This strip frames the inner face of a foamed refrigerator door along its handle edge. It carries the door seal and gives access to the handle's screws.

Take distances from the door's handle edge, from its lower end, and down from the strip's outer face.
- The door is 1,437 mm high. Its steel skin turns back along the edge, 0.8 mm thick. Horizontal strips of the same section meet this one at the corners.
- The inner steel panel starts 25 mm from the edge, 1.5 mm below the outer face; its edge must be covered.
- The seal's dart is on a line 18 mm from the edge: neck 2.6 mm wide, barbs 4.8 mm across, 6 mm long. The seal pulls outward with up to 25 N per metre.
- Two M4 screws with 7 mm heads go in on that same line, 538 and 990 mm from the lower end. Tubes of 7.5 mm bore lead on to them from 8 mm below the face.

Foam sets behind it. 3,000 a year.

The seal needs the same groove along the whole length, so this is an extruded PVC profile with 1.5 mm walls, mitred at both ends.

A 3 mm slot lies on the 18 mm line. Below it is a closed channel, 7 mm wide and 5 mm deep inside. The dart's 2.6 mm neck fits the slot, and its barbs spring open under lips 2 mm wide. The channel's floor keeps foam out of the groove.

Towards the door's middle the strip runs on to 38 mm from the edge, so it covers the panel by 13 mm. A 4 mm leg lies along the inside of the skin.

Two 7.5 mm holes are drilled through slot and channel at 538 and 990 mm. They pass the 7 mm screw heads with 0.25 mm a side and line up with the tubes. The seal hides them, and its dart loses only 7.5 mm of grip at each.

The part in OpenSCAD (millimetres):

```openscad
// Handle stile. x runs up the strip from its mid-length, y inward from the door's handle edge; z = 0 is the outer face.
// DOOR_FOOT, DOOR_TOP, DOOR_MID and HANDLE_Z are heights above the floor.

$fn = 96;

SIDE = 297;
T = 0.8;
DOOR_FOOT = 83;
DOOR_TOP = 1520;
DOOR_H = DOOR_TOP - DOOR_FOOT;
DOOR_MID = (DOOR_TOP + DOOR_FOOT) / 2;
HANDLE_Z = 847;
HANDLE_PITCH = 452;
HANDLE_SCREW_X = 18 - SIDE;
ACCESS_D = 7.5;  // the screws are reached through the groove under the gasket
BOTH = [-1, 1];

DOOR_FRAME_DEPTH = 8;
eps = 1;

DOOR_FRAME = [
    [T, 0], [T, -4], [2.3, -4], [2.3, -1.5], [13, -1.5], [13, -DOOR_FRAME_DEPTH],
    [23, -DOOR_FRAME_DEPTH], [23, -1.5], [38, -1.5], [38, 0],
    [19.5, 0], [19.5, -1.5], [21.5, -1.5], [21.5, -6.5],
    [14.5, -6.5], [14.5, -1.5], [16.5, -1.5], [16.5, 0]
];

// A profile along x, mitred at both ends; y points into the frame.
module mitred(section, length) {
    intersection() {
        rotate([90, 0, 90])
            linear_extrude(length, center = true)
                polygon(section);
        linear_extrude(40, center = true)
            polygon([[-length / 2 - 1, -1], [length / 2 + 1, -1], [0, length / 2]]);
    }
}

module door_stile() {
    mitred(DOOR_FRAME, DOOR_H);
}

difference() {
    door_stile();
    for (s = BOTH)
        translate([HANDLE_Z - DOOR_MID + s * HANDLE_PITCH / 2, SIDE + HANDLE_SCREW_X, -DOOR_FRAME_DEPTH - eps])
            cylinder(d = ACCESS_D, h = DOOR_FRAME_DEPTH + 2 * eps);
}
```
